The rabbit's muzzle is a separate piece in its own colour, with lower lip and two teeth. It drops from the front into a pocket in the face, and the nose holds it there.

Take the nose axis on the pocket's floor as datum. The pocket admits an outline 38 mm wide, from 15 below to 9.5 above, and a chin 24 wide that reaches 20.5 below. A dimple in its floor, 5 mm across and 0.6 deep, leaves room for a gate scar on the muzzle's rim; it lies 16.6 to the rabbit's right and 3.5 below. The nose is a cap 10.6 across. Its rear rim, a ring 10.6 by 8.2, presses on the muzzle 11 mm ahead of the datum. A 4.8 mm stem runs back from it to the face, where a screw pulls it tight. At the bottom of the cap's edge is a gate scar 1 mm wide and up to 0.5 high.

A child may pull the muzzle with 90 N, and it must not come out. Indoor use, mouthing included. Yearly need: 200,000.

Nothing but the nose holds this piece, so its seat comes first. A round pocket of 10.8 mm takes the cap. Its floor is 1.4 mm thick, 11 mm ahead of the rim, with a 5.3 mm hole for the stem. A 90 N pull shears the floor along the ring's outer edge: π × 10.6 × 1.4 = 47 mm², or 1.9 MPa, which is little for ABS.

It is injection moulded as a hollow cushion with a 1.4 mm wall, open at the back and parted on its flat rim. The gate goes on the rim over the face's dimple, so that its scar doesn't hold the muzzle off the floor. The muzzle bulges 15 mm forward, the lip 9.5 and the teeth 11.8, so the teeth show over the lip. Solid teeth would be 11.8 − 8.1 = 3.7 mm thick over the lip's hollow, and their fronts would sink. So each is cored from behind, 2.3 mm deeper than the lip. The core tapers with the tooth, and leaves 1.4 mm at its front and about 1.3 at its sides.

A cleft 0.5 mm deep runs down from the nose. Its upper end continues into the pocket as a notch 1.5 mm wide, which takes the nose's gate scar out of sight.

The model, in FreeCAD:

```python
"""Muzzle. Muzzle with its cleft, lower lip and two teeth; the nose clamps it in its pocket.
The origin is the whole rabbit's: the nose axis meets the pocket's floor at (-77, 0, 123.5); -x is forward, +y the rabbit's right and +z up."""

import math
import FreeCAD as App
import Part
from FreeCAD import Vector

THIN = 1.4
SKIN_DRAFT = 1.5
DRAFT = 0.6
SCAR = 0.6  # room for the scar of a gate
BOSS = 4.8
MUZZLE_X = -77
MUZZLE = ((108.5, 0, 0, 2), (110.5, 12, 9, 2.2), (116, 18, 14.5, 2.3), (123, 18.5, 15, 2.2), (129.5, 12, 11, 2.1), (133, 0, 0, 2))  # z, half width, depth, n
CHIN, TOOTH = (109.5, 0, 6.5, 12, 9.5, 2.2), (108.7, 2.1, 4, 2.4, 11.8, 3.5)  # z, y, half height, half width, depth, n
TOOTH_CORE = (*TOOTH[:2], *(size - THIN for size in TOOTH[2:5]), TOOTH[5])  # hollows each tooth from behind, so that its front doesn't sink
CLEFT = (114.5, 9, 1.4, 0.5)  # from the nose down to the teeth: z, length, width, depth
NOSE_GATE = 1
NOSE_Z, NOSE_D, NOSE_X, NOSE_TIP = 123.5, 10.6, -88, -95
X, Y, Z = Vector(1, 0, 0), Vector(0, 1, 0), Vector(0, 0, 1)
SNOUT = App.Placement(Vector(MUZZLE_X, 0, 0), App.Rotation(Y, -90))


def distances(points, power=1):
    """The running sum of the steps between the points, each raised to power."""
    run = [0]
    for p, q in zip(points, points[1:]):
        run.append(run[-1] + math.dist(p, q) ** power)
    return run


def spline(points, first, last):
    """A cubic spline through the points at parameters 0, 1, 2..., with the derivatives first and last at its ends."""
    slopes, shares = [first], [0]
    for p, q in zip(points, points[2:]):
        shares.append(1 / (4 - shares[-1]))
        slopes.append(((q - p) * 3 - slopes[-1]) * shares[-1])
    slopes.append(last)
    for i in range(len(points) - 2, 0, -1):
        slopes[i] = slopes[i] - slopes[i + 1] * shares[i]
    poles = [points[0], points[0] + first * (1 / 3)]
    for i in range(1, len(points) - 1):
        poles.append(points[i] * 2 - points[i + 1] + (slopes[i] * 2 + slopes[i + 1]) * (1 / 3))
    poles += [points[-1] - last * (1 / 3), points[-1]]
    curve = Part.BSplineCurve()
    curve.buildFromPolesMultsKnots(poles, [4] + [1] * (len(points) - 2) + [4], [float(k) for k in range(len(points))], False, 3)
    return curve.toShape()


def arch(a, b, crown, n, lean_a, lean_b):
    """One section: from rim point a over the crown to rim point b. n: 2 is an ellipse, 3 is full. Both feet lean inward by the draft."""
    middle, across = (a + b) * 0.5, (b - a) * 0.5
    up = crown - middle + (lean_a + lean_b) * ((crown.z - a.z) / 2)
    narrow = min((lean_a - lean_b).dot(across) * (crown.z - a.z) / 2 / across.Length ** 2, 0.5)
    turns = [(math.copysign(abs(math.cos(t)) ** (2 / n), math.cos(t)), math.sin(t) ** (2 / n)) for t in (k * math.pi / 120 for k in range(1, 120))]
    fine = [(-1, 0), *((-c * (1 - narrow * s), s) for c, s in turns), (1, 0)]
    run = distances(fine)
    points = [a]
    for k in range(1, 12):
        s = run[-1] * k / 12
        i = sum(r <= s for r in run) - 1
        c, h = (p + (q - p) * (s - run[i]) / (run[i + 1] - run[i]) for p, q in zip(fine[i], fine[i + 1]))
        points.append(middle + across * c + up * h)
    first, last = ((across * narrow + up * way) * (run[-1] / 12) for way in (1, -1))
    return Part.Wire([spline([*points, b], first, last), Part.LineSegment(b, a).toShape()])


def stations(rows, wall):
    """Sections at even steps along curves through the rows, set in by wall."""
    tips = rows[0][4] == 0, rows[-1][4] == 0
    past = lambda r: (r[2], r[3], r[0], r[1], -r[4], r[5])
    table = [past(r) for r in rows[2:0:-1] if tips[0]] + list(rows) + [past(r) for r in rows[-2:-4:-1] if tips[1]]
    knots = distances([r[:5] for r in table], 0.75)
    guides = zip(*((Vector(r[0], r[1], 0), Vector(r[2], r[3], 0), Vector((r[0] + r[2]) / 2, (r[1] + r[3]) / 2, r[4]), Vector(k, r[5], 0)) for k, r in zip(knots, table)))
    curves = []
    for points in guides:
        curve = Part.BSplineCurve()
        curve.interpolate(Points=list(points), Parameters=[float(k) for k in knots])
        curves.append(curve.toShape())
    first, last = knots[2] + 1.2 if tips[0] else 0, knots[-3] - 1.2 if tips[1] else knots[-1]
    sink, slope, count = Z * (0.2 + wall / 3), math.tan(math.radians(SKIN_DRAFT)), 3 * len(rows)
    for t in (first + (last - first) * k / (count - 1) for k in range(count)):
        a, b, crown, full = (curve.valueAt(t) for curve in curves)
        in_a, in_b, down = (curve.derivative1At(t).cross(way).normalize() for curve, way in zip(curves, (Z * -1, Z, a - b)))
        yield a + in_a * wall - sink, b + in_b * wall - sink, crown + down * wall, full.y, in_a * slope, in_b * slope


def hull(rows, wall=0.0):
    """A smooth half body on the snout's plane through rows (ax, ay, bx, by, height, n); a lies to the right on the way, and a row of no height is a round tip.
    With wall: the room inside it, which reaches a little under the plane."""
    body = Part.makeLoft([arch(*station) for station in stations(rows, wall)], True, False, False, 8)
    front = Part.makeBox(100, 200, 200, Vector(MUZZLE_X + wall / 5 - 100, -100, 0))
    return body.transformed(SNOUT.toMatrix()).common(front)


def even(rows):
    """Rows (x, half width, height, n) of a body that is the same on both sides."""
    return tuple((r[0], -r[1], r[0], r[1], r[2], r[3]) for r in rows)


def oval(x, y, half_x, half_y, height, n):
    """Rows of a cushion on an oval."""
    return tuple((x + half_x * c, y - half_y * s, x + half_x * c, y + half_y * s, height * s, n) for c, s in ((-1, 0), (-0.8, 0.64), (0, 1), (0.8, 0.64), (1, 0)))


def pair(shape):
    """The shape and its twin on the other side of the rabbit."""
    return [shape, shape.mirror(Vector(0, 0, 0), Y)]


def post(at, way, d, length):
    """A drafted boss or cored hole that is d across at its start, and grows along way."""
    return Part.makeCone(d / 2, d / 2 + length * math.tan(math.radians(DRAFT)), length, at, way)


def block(at, way, length, width, height, draft=DRAFT):
    """A drafted rib or pocket on a rectangle, length along y and width along z, which narrows along way."""
    ends = []
    for base, inset in ((at, 0), (at + way * height, height * math.tan(math.radians(draft)))):
        y, z = length / 2 - inset, width / 2 - inset
        ends.append(Part.makePolygon([base + Vector(0, j * y, k * z) for j, k in ((-1, -1), (1, -1), (1, 1), (-1, 1), (-1, -1))]))
    return Part.makeLoft(ends, True, True)


z, length, width, depth = CLEFT
forward = Vector(-1, 0, 0)
nose = Vector(NOSE_X, 0, NOSE_Z)
groove, groove_w = Vector(NOSE_X, 0, NOSE_Z - NOSE_D / 2), NOSE_GATE + 0.5
cleft = block(Vector(NOSE_TIP, 0, z), X, width + 0.5, length, MUZZLE_X - NOSE_TIP - 4, 1.5).cut(hull(even(MUZZLE), depth))

muzzle = hull(even(MUZZLE)).cut(cleft)
muzzle = muzzle.fuse(hull(oval(*CHIN)))
for tooth in pair(hull(oval(*TOOTH))):
    muzzle = muzzle.fuse(tooth)
muzzle = muzzle.removeSplitter()

room = hull(even(MUZZLE), THIN).fuse(hull(oval(*CHIN), THIN))
for core in pair(hull(oval(*TOOTH_CORE))):
    room = room.fuse(core)
room = room.cut(post(nose + X * THIN, forward, NOSE_D + 2 * THIN, 10))
room = room.cut(block(groove + X * THIN, forward, groove_w + 2 * THIN, 2 * (SCAR + THIN), 10, -DRAFT))
muzzle = muzzle.cut(room.removeSplitter())

muzzle = muzzle.cut(post(nose, forward, NOSE_D + 0.2, 10))
muzzle = muzzle.cut(Part.makeCylinder((BOSS + 0.5) / 2, THIN, nose, X))
# under the nose the cleft runs on into its pocket, and takes the scar of its gate
muzzle = muzzle.cut(block(groove, forward, groove_w, 2 * SCAR, 10, -DRAFT))

result = muzzle.removeSplitter()
Part.show(result)
```
